Design the upright that carries a robot arm above its base. Datum: the axis, at the top of the foot plate; x and y square to the faces.

- It is welded to a 250 x 320 mm foot plate at z 0, and to a round top plate, 255 mm across, at z 1,195.
- The arm puts 750 N m on the top in steady work, and 1.5 kN m in a hard stop. In steady work the top may lean 0.5 mm per metre at most.
- On the +x face: a bracket with M6 screws at y 35, z 670 and 885, and a 20 mm cable grommet at y 35, z 610.
- On the +y face: an M16 x 1.5 cable gland at x 60, z 1,100.
- Two cables run up inside: one leaves by the grommet for the valve box on the bracket, the other by the gland for the arm.
- Indoors; 300 a year.

Stiffness decides here, not strength. A closed square section is equally stiff along both faces, gives flat seats for bracket and gland, and hides the cables. I choose 180 x 180 x 8 mm, with a second moment of 26 million mm⁴. Under 750 N m the top leans by 750,000 x 1,195 / (210,000 x 26,000,000) = 0.16 mm per metre. The hard stop causes about 5 N/mm².

The section fits its ends as well: the rounded corners reach 121 mm from the axis, inside the top plate's 127.5, which leaves room for the weld.

This is stock hollow section in S235. The shop saws it to 1,195 mm and drills four holes. The 8 mm wall is thick enough to tap directly, for both M6 screws and the gland, so no nuts are needed inside a tube that nobody can reach into.

The part in build123d (millimetres):

```python
"""Column."""

from types import SimpleNamespace as Sizes
from build123d import *

def both(value):
    return -value, value


GLAND_THREAD = 16
COLUMN_TOP = 1420
BASE = Sizes(length=1200, half=372, top_half=318, top=180, floor=25, t=5, rib=12, inner_rib=146, window=(110, 50), window_z=110,
             window_r=15, strip_t=1.5, strip_lip=4, bolts=[(-275, 158), (-150, 158), (150, 158), (275, 158), (-45, 62), (45, 62)], foot=(520, 321))
COLUMN = Sizes(side=180, wall=8, corner=16, plate=20, foot=(250, 320), top_d=255, top_t=25, top_thread=17.5, dowel_depth=12, bolts=((-100, 0, 100), both(138)), pad=(280, 340), pad_t=15,
               gussets=(60, 32), gusset_t=8, gusset_h=120, gusset_at=62, hole=60, outlet=(35, 810), gland=(60, 1300))
COLUMN.start = BASE.top + COLUMN.plate
AIR = Sizes(y=-10, reach=268, leg=62, z=(830, 1125), t=5, screws_z=(870, 1085), screws_y=35, unit=(222, 975), box=(185, 980), ears=84, ear_t=5.5)
UNDER = (Align.CENTER, Align.CENTER, Align.MAX)
X = Vector(1, 0, 0)
Y = Vector(0, 1, 0)


def at(point, out, x_dir=None):
    """A place whose z points out of the work."""
    return Plane(point, x_dir=x_dir, z_dir=out).location


def holes(places, d, depth):
    with Locations(*places):
        Cylinder(d / 2, depth, align=UNDER, mode=Mode.SUBTRACT)


def box_section(w, h, wall, plane=Plane.XY):
    with BuildSketch(plane) as sketch:
        RectangleRounded(w, h, 2 * wall)
        RectangleRounded(w - 2 * wall, h - 2 * wall, wall, mode=Mode.SUBTRACT)
    return sketch.sketch


def column_gland():
    """Where the arm's cable leaves the column for the plug at the arm's foot, above the top plate. The gland carries its weight"""
    return at((COLUMN.gland[0], COLUMN.side / 2, COLUMN.gland[1]), Y)


with BuildPart() as column:
    extrude(box_section(COLUMN.side, COLUMN.side, COLUMN.wall), COLUMN_TOP - COLUMN.top_t - COLUMN.start)
    holes([at((COLUMN.side / 2, AIR.screws_y, z - COLUMN.start), X) for z in AIR.screws_z], 6, COLUMN.wall)
    holes([at((COLUMN.side / 2, COLUMN.outlet[0], COLUMN.outlet[1] - COLUMN.start), X)], 20, COLUMN.wall)  # for the valve box's cable
    holes([Pos(0, 0, -COLUMN.start) * column_gland()], GLAND_THREAD, COLUMN.wall)

result = column.part
```
